At a robot's elbow an 8 mm bundle of loose wires passes from beside a standing motor out through a ring that turns round it by 260°. The wires must never touch that ring. Please design the part that keeps them apart and gives them a fixed point to be tied to.

Zero is the plane where two M4 standoffs end, at (20.5, 20.5) and (-20.5, -20.5) from the joint's axis; they are 6 mm across flats. Outward is plus. The motor's encoder, Ø40, ends at -3, and its brake, Ø50, runs from -21 to -43. The turning ring has a Ø75 bore from -33 to -7, and its screw heads, Ø5.5, reach -4 on a Ø91.5 circle. It lies in a Ø99 recess of the arm, which turns with it. The bundle comes up beside the motor at about (-30, 0). A cover leaves 20 mm of room outward.

Load is only the wires' drag. It is dry, with some grease. We build 400 a year.

What has to be kept apart is a standing bundle and a turning bore, so the guide is a cup that stands still inside the ring. It is turned from 6061-T6, with a Ø73 outside that leaves 1 mm all round in the Ø75 bore. The wall is 1.25 mm, which leaves Ø70.5 inside for motor, standoffs and wires. The cup is 35 mm deep, so it covers the whole bore and reaches 2 mm past its inner end.

A 3 mm lid rests on the two standoffs, 3 mm clear of the encoder. It is Ø97, 11 mm wider all round than the ring's bore, so it shields both the running gap and the ring's screw heads from the wires that coil on it. The heads set its size: they reach out to 91.5 + 5.5 = Ø97. A Ø78 lid would cover the gap but leave the heads bare, 9.5 mm a side beyond it and 7 mm below its top, and a loose wire that slipped off its edge would touch the turning ring, which the brief forbids. The Ø97 lid lies 4 mm above the heads and keeps 1 mm all round to the Ø99 recess. It also hides the screws, so the ring is screwed down before the guide goes on. The wires come up through a rounded window of about 27 x 16 mm, and a cable tie through two 4.5 mm holes holds them near the middle. The turning happens in the free coil beyond that tie.

The part is tumbled after milling, because a sharp edge would cut the insulation.

The model, in CadQuery:

```python
"""Elbow cable guide."""

import cadquery as cq

CHAMFER = 0.5
CLEAR = 4.5
MOTOR_PCD = 58
GUIDE_D, GUIDE_LID_D, GUIDE_DEEP = 73, 97, 35  # the lid covers the ring's screw heads
GUIDE_WALL, GUIDE_LID, GUIDE_TIE = 1.25, 3, 3

lid = (
    cq.Workplane("XY")
    .circle(GUIDE_LID_D / 2)
    .extrude(GUIDE_LID)
    .faces("|Z")
    .edges()
    .chamfer(CHAMFER)
)

barrel = (
    cq.Workplane("XY")
    .circle(GUIDE_D / 2)
    .circle(GUIDE_D / 2 - GUIDE_WALL)
    .extrude(-GUIDE_DEEP)
    .faces("<Z")
    .edges()
    .chamfer(CHAMFER)
)

u0, u1 = GUIDE_WALL + 0.5 - GUIDE_D / 2, -8
window = (
    cq.Workplane("XY", origin=((u0 + u1) / 2, 0, -0.5))
    .box(u1 - u0, 16, GUIDE_LID + 1, centered=(True, True, False))
    .edges("|Z")
    .fillet(6.5)
)

result = (
    lid.union(barrel)
    .cut(window)
    .faces(">Z")
    .workplane(origin=(0, 0, GUIDE_LID))
    .polarArray(MOTOR_PCD / 2, 45, 360, 2)
    .hole(CLEAR)
    .faces(">Z")
    .workplane(origin=(0, 0, GUIDE_LID))
    .pushPoints([(GUIDE_TIE, 6), (GUIDE_TIE, -6)])
    .hole(4.5)
)
```
